Background: a robot's tool shaft is turned by a rotary spline nut, and this part passes the belt's pull to that nut.

Requirements, with heights from the nut's upper end face, in mm:
- Mount on that face: recess 24 across and 2.5 deep, four M4 threads 8 deep on a 30 circle at 45°.
- Let the 20 mm shaft slide through freely.
- Take a 3GT belt, 20 wide, centred 11.75 up. It is driven by an 18-tooth pinion whose flanges, at heights 1 and 22.5, already guide it.
- Reduce the speed by 3.89.
- Carry 12 N m at peak in both directions, without play, at up to 300 rpm.
- Stay within a round way 73 across, belt included, and below height 45 with its fasteners.
- Add little inertia.

Yearly need: 400.

A ratio of 3.89 on an 18-tooth pinion means 70 teeth, which gives 66.1 mm over the teeth. With the belt's back on it the diameter is 68.4, inside the 73 mm way.

It is turned from 6061 bar that already has the 3GT teeth, so only the ends and the bore are cut. Aluminium keeps the inertia low, and the round grooves hold the belt's teeth without play.

The toothed part is 24 mm high, so the belt stays on teeth wherever it runs between the pinion's flanges. The pulley therefore needs no flanges of its own. A pilot of 23.97 x 2 mm centres it in the nut. The 21 mm bore leaves 0.5 mm all round the shaft, and 1.5 mm of wall in the pilot.

Four M4 x 30 screws pass right through and reach 6 mm into the nut. At 12 N m each holds 12 / 0.015 / 4 = 200 N by friction.

The part in build123d (millimetres):

```python
"""Spline nut pulley."""

import math
from build123d import *

FIT = 0.03  # comes off a spigot that slides into its seat
LEAD_IN = 0.5
CLEAR = {3: 3.4, 4: 4.5, 5: 5.5, 10: 11}
SPLINE_NUT = dict(flange=60, flange_z=(-10, 0), body=44, body_z=(-10, 20), circle=52, screw=3, barrel=36, barrel_z=(-37, 23.5), pulley_circle=30)
NUT_PILOT = 24
NUT_PILOT_H = 2
NUT_PULLEY_H = 24
NUT_PULLEY_BORE = 21
BELT_PITCH = 3
BELT_LAND = 0.38
TOOTH_H, TOOTH_TIP_R, TOOTH_FLANK_R, TOOTH_ROOT_R = 1.14, 0.85, 1.52, 0.25  # the 3GT tooth, which fills the pulleys' grooves without play
ROLL_BELT = (70, 18, 94, 20)
OVER_TEETH = 0.2  # the chamfers of a pulley's ends run out so far over its outside


def pitch_radius(teeth):
    return teeth * BELT_PITCH / (2 * math.pi)


UP = (Align.CENTER, Align.CENTER, Align.MIN)


def polar(r, angle, x=0):
    return x + r * math.cos(math.radians(angle)), r * math.sin(math.radians(angle))


def circle_of(d, count, start=0, x=0):
    return [polar(d / 2, start + k * 360 / count, x) for k in range(count)]


def shifted(points, dx, dy=0):
    return [(x + dx, y + dy) for x, y in points]


def nut_pulley_holes(nut):
    return circle_of(nut["pulley_circle"], 4, 45)


def round_bar(d, z0, z1, at=((0, 0),), plane=Plane.XY, mode=Mode.ADD):
    with Locations(*[plane.location * Pos(x, y, min(z0, z1)) for x, y in at]):
        Cylinder(d / 2, abs(z1 - z0), align=UP, mode=mode)


def holes(d, z0, z1, at=((0, 0),), plane=Plane.XY):
    round_bar(d, z0, z1, at, plane, Mode.SUBTRACT)


def section(points):
    """A half section, as (radius, z), to revolve."""
    with BuildSketch(Plane.XZ) as sketch:
        with BuildLine():
            Polyline(*points, close=True)
        make_face()
    return sketch.sketch


def steps(*bands, way=1):
    """The outline of a turned face as (radius, z), rising in z, from bands (diameter, z0, z1). Every edge that stands out is chamfered; way is -1 for a bore.
    A band that begins with a cone adds the cone's height and length."""
    points = []
    for k, (d, z0, z1, *cone) in enumerate(bands):
        r, (rise, run) = d / 2, cone or (LEAD_IN, LEAD_IN)
        low = k == 0 or way * (d - bands[k - 1][0]) > 3 * LEAD_IN
        high = k == len(bands) - 1 or way * (d - bands[k + 1][0]) > 3 * LEAD_IN
        points += [(r - way * rise, z0), (r, z0 + run)] if low else [(r, z0)]
        points += [(r, z1 - LEAD_IN), (r - way * LEAD_IN, z1)] if high else [(r, z1)]
    return points


def turned(outside, inside=None):
    """The half section between an outside and a bore, each given as bands."""
    bore = steps(*inside, way=-1) if inside else [(0, outside[0][1]), (0, outside[-1][2])]
    return section(steps(*outside) + bore[::-1])


def pulley_od(teeth):
    return round(2 * (pitch_radius(teeth) - BELT_LAND), 2)


def tooth_form():
    """The ends and middles of a tooth's five arcs, from land to land: (across, height over the land)."""
    tip_z = TOOTH_H - TOOTH_TIP_R
    upper, lower = math.degrees(math.asin(tip_z / (TOOTH_FLANK_R - TOOTH_TIP_R))), math.degrees(math.asin(TOOTH_ROOT_R / (TOOTH_FLANK_R + TOOTH_ROOT_R)))
    flank_x = -polar(TOOTH_FLANK_R - TOOTH_TIP_R, upper)[0]
    flank = [polar(TOOTH_FLANK_R, a, flank_x) for a in (upper, (upper + lower) / 2, lower)]
    root = shifted([polar(TOOTH_ROOT_R, a) for a in (225, 270)], *polar(TOOTH_FLANK_R + TOOTH_ROOT_R, lower, flank_x))
    return [(-u, h) for u, h in (flank + root)[::-1]] + [(0, TOOTH_H)] + flank + root


def tooth_arcs(points):
    return [Edge.make_three_point_arc(*points[k:k + 3]) for k in range(0, len(points) - 2, 2)]


def groove_points(teeth, turn=0):
    """One groove of a pulley, so many degrees from +x."""
    tip = pulley_od(teeth) / 2
    return [polar(tip - h, turn + math.degrees(u / (tip - h))) for u, h in tooth_form()]


def pulley_section(teeth, z=0):
    """The section of 3GT toothed bar; the first groove lies on +x."""
    grooves = [groove_points(teeth, k * 360 / teeth) for k in range(teeth)]
    lands = [Edge.make_three_point_arc(grooves[k - 1][-1], polar(pulley_od(teeth) / 2, (k - 0.5) * 360 / teeth), grooves[k][0]) for k in range(teeth)]
    with BuildSketch(Plane.XY.offset(z)) as bar:
        add(Face(Wire([edge for land, groove in zip(lands, grooves) for edge in (land, *tooth_arcs(groove))])))
    return bar.sketch


def toothed_pulley(teeth, bands):
    """Turned from toothed bar: the teeth stay as they are, and the ends and the bore are cut."""
    (_, low, _), (_, _, high) = bands[0][0], bands[0][-1]
    with BuildPart() as pulley:
        extrude(pulley_section(teeth, low), amount=high - low, dir=(0, 0, 1))
        revolve(turned(*bands), Axis.Z, mode=Mode.INTERSECT)
    return pulley.part


def nut_pulley_turned(teeth):
    return [(NUT_PILOT - FIT, -NUT_PILOT_H, 0), (pulley_od(teeth) + OVER_TEETH, 0, NUT_PULLEY_H)], [(NUT_PULLEY_BORE, -NUT_PILOT_H, NUT_PULLEY_H)]


teeth = ROLL_BELT[0]
nut = SPLINE_NUT

with BuildPart() as pulley:
    add(toothed_pulley(teeth, nut_pulley_turned(teeth)))
    holes(CLEAR[4], 0, NUT_PULLEY_H, nut_pulley_holes(nut))

result = pulley.part
```
